- Needed: up to 16,000 a year, one design for all four corners of a wheeled cabinet under a robot arm.
- Datum: the cabinet's two outer planes at the corner, and the post's lower end. The post fills the 846.25 mm between floor and worktop.
- Rails 40 mm wide, flush with the outer planes, butt against it 70 mm from the corner.
- Panels 6 mm thick enter it 12.4 mm deep, their middle 20 mm inside each outer plane. On the cabinet's front a trim's tongue, 6.1 mm wide, enters 3.5 mm deep in the panel's stead.
- An M12 castor stem enters 21 mm from below and an M12 screw 22.3 mm from above, both 40 mm from each outer plane.
- Angle brackets bolt to each rail side with M5 screws that reach 8 mm in, 56 mm from the outer plane, at heights 20, 787.25 and 825.25 mm.
- The worktop's corner has a 65 mm radius and stands 5 mm outside the planes.
- Load: 800 N along the post, 50 N sideways at its top.

Panel slots, screw port and thick places for threads all run the full length, so one extruded section gives them at once. What remains is sawing, drilling the six bracket holes, and tapping.

The section is 70 mm square with a 60 mm outer radius, which leaves an even 5 mm lip under the worktop's corner. Walls are 2.2 mm. Each rail side has a slot 6.4 mm wide and 13 mm deep, so the panels have a little room to grow.

The M12 port is a 19 mm round on three webs, with a 10.2 mm hole that is already the tap drill's size. It is threaded 27 mm deep at both ends, more than either screw needs.

A 2.2 mm wall would hold under three turns of an M5 thread. The inner corner is therefore 8 mm thick where the brackets bolt on. The section is symmetrical about its diagonal and both sides are drilled alike, so the same post fits every corner.

The part in CadQuery (millimetres):

```python
"""Post. Its lower end stands on z = 0 with the inner corner at the origin; the cabinet's outer planes are x = 70 and y = 70."""

import math
import cadquery as cq

PITCH = {2: 0.4, 2.5: 0.45, 3: 0.5, 4: 0.7, 5: 0.8, 6: 1, 8: 1.25, 10: 1.5, 12: 1.75}
TAP_DRILL = {2.5: 2.05, 3: 2.5, 4: 3.3, 5: 4.2, 6: 5, 8: 6.8, 10: 8.5, 12: 10.2}
TOP = 960
TOP_T = 12.7
FLOOR_T = 19.05
CASTOR_H = 82
POST, POST_R, POST_PORT, POST_THREAD, PROFILE_WALL = 70, 60, 30, 27, 2.2
RAIL_W, TOP_RAIL_H, LOW_RAIL_H = 40, 80, 40
SLOT_W = 6.4
SLOT_DEPTH = 13
BRACKET_HOLE = 16
SCREW_RIB = (8, 13)
BRACKET_ROWS, BRACKET_THREAD = {LOW_RAIL_H: (0,), TOP_RAIL_H: (-19, 19)}, 9.8  # from a rail's middle
FRAME_Z = CASTOR_H + FLOOR_T
POST_L = TOP - TOP_T - FRAME_Z


def tan(degrees):
    return math.tan(math.radians(degrees))


def run_out(d):
    """Drilled depth beyond a blind thread."""
    return min(3 * PITCH[d], 2.4)


def tapped(d, depth, point=140):
    """A blind thread with its tap-drill hole, from the origin along +y."""
    core, floor = TAP_DRILL[d] / 2, depth + run_out(d)
    return (
        cq.Workplane("XY")
        .polyline([(0, 0), (d / 2, 0), (d / 2, depth), (core, depth), (core, floor), (0, floor + core * tan(90 - point / 2))])
        .close()
        .revolve(360, (0, 0, 0), (0, 1, 0))
    )


def post_body():
    """A quarter-round hollow with a panel slot in each flat side, a screw port on three webs, and a thick inner corner for the brackets' threads."""
    slot, w, reach = POST - RAIL_W / 2, PROFILE_WALL, POST - RAIL_W - BRACKET_HOLE + SCREW_RIB[1] / 2
    body = (
        cq.Workplane("XY")
        .box(POST, POST, POST_L, centered=False)
        .edges("|Z and >(1,1,0)").fillet(POST_R)
        .edges("|Z and <(1,1,0)").fillet(2)
        .edges("|Z and >(1,-1,0)").fillet(1.5)
        .edges("|Z and <(1,-1,0)").fillet(1.5)
    )
    hollow = (
        cq.Workplane("XY", origin=(w, w, 0))
        .box(POST - 2 * w, POST - 2 * w, POST_L, centered=False)
        .edges("|Z and >(1,1,0)").fillet(POST_R - w)
    )
    port = cq.Workplane("XY").center(POST_PORT, POST_PORT).circle(9.5).extrude(POST_L)
    corner = (
        cq.Workplane("XY")
        .polyline([(2, 2), (reach, 2), (reach, SCREW_RIB[0]), (SCREW_RIB[0], SCREW_RIB[0]), (SCREW_RIB[0], reach), (2, reach)])
        .close()
        .extrude(POST_L)
        .edges(">(2,1,0) or >(1,2,0)").fillet(1.5)
    )
    body = body.cut(hollow).union(port).union(corner)

    for x, y in ((2, 2), (slot - 3, SLOT_DEPTH + 1), (SLOT_DEPTH + 1, slot - 3)):
        dx, dy = x - POST_PORT, y - POST_PORT
        web = (
            cq.Workplane("XY")
            .rect(math.hypot(dx, dy), w)
            .extrude(POST_L)
            .rotate((0, 0, 0), (0, 0, 1), math.degrees(math.atan2(dy, dx)))
            .translate(((x + POST_PORT) / 2, (y + POST_PORT) / 2, 0))
        )
        body = body.union(web)

    wide, deep = SLOT_W + 2 * w, SLOT_DEPTH + w
    body = (
        body
        .union(cq.Workplane("XY").center(slot, deep / 2).rect(wide, deep).extrude(POST_L))
        .union(cq.Workplane("XY").center(deep / 2, slot).rect(deep, wide).extrude(POST_L))
        .cut(cq.Workplane("XY").center(slot, 0).rect(SLOT_W, 2 * SLOT_DEPTH).extrude(POST_L))
        .cut(cq.Workplane("XY").center(0, slot).rect(2 * SLOT_DEPTH, SLOT_W).extrude(POST_L))
    )
    return body.cut(cq.Workplane("XY").center(POST_PORT, POST_PORT).circle(TAP_DRILL[12] / 2).extrude(POST_L))


part = post_body()
for z in (0, POST_L - POST_THREAD):
    part = part.cut(cq.Workplane("XY", origin=(POST_PORT, POST_PORT, z)).circle(12 / 2).extrude(POST_THREAD))

screw = tapped(5, BRACKET_THREAD, point=118)
across = POST - RAIL_W - BRACKET_HOLE
heights = [middle + z for height, middle in ((LOW_RAIL_H, LOW_RAIL_H / 2), (TOP_RAIL_H, POST_L - TOP_RAIL_H / 2)) for z in BRACKET_ROWS[height]]
for z in heights:
    part = part.cut(screw.translate((across, 0, z)))
    part = part.cut(screw.rotate((0, 0, 0), (0, 0, 1), -90).translate((0, across, z)))

result = part
```
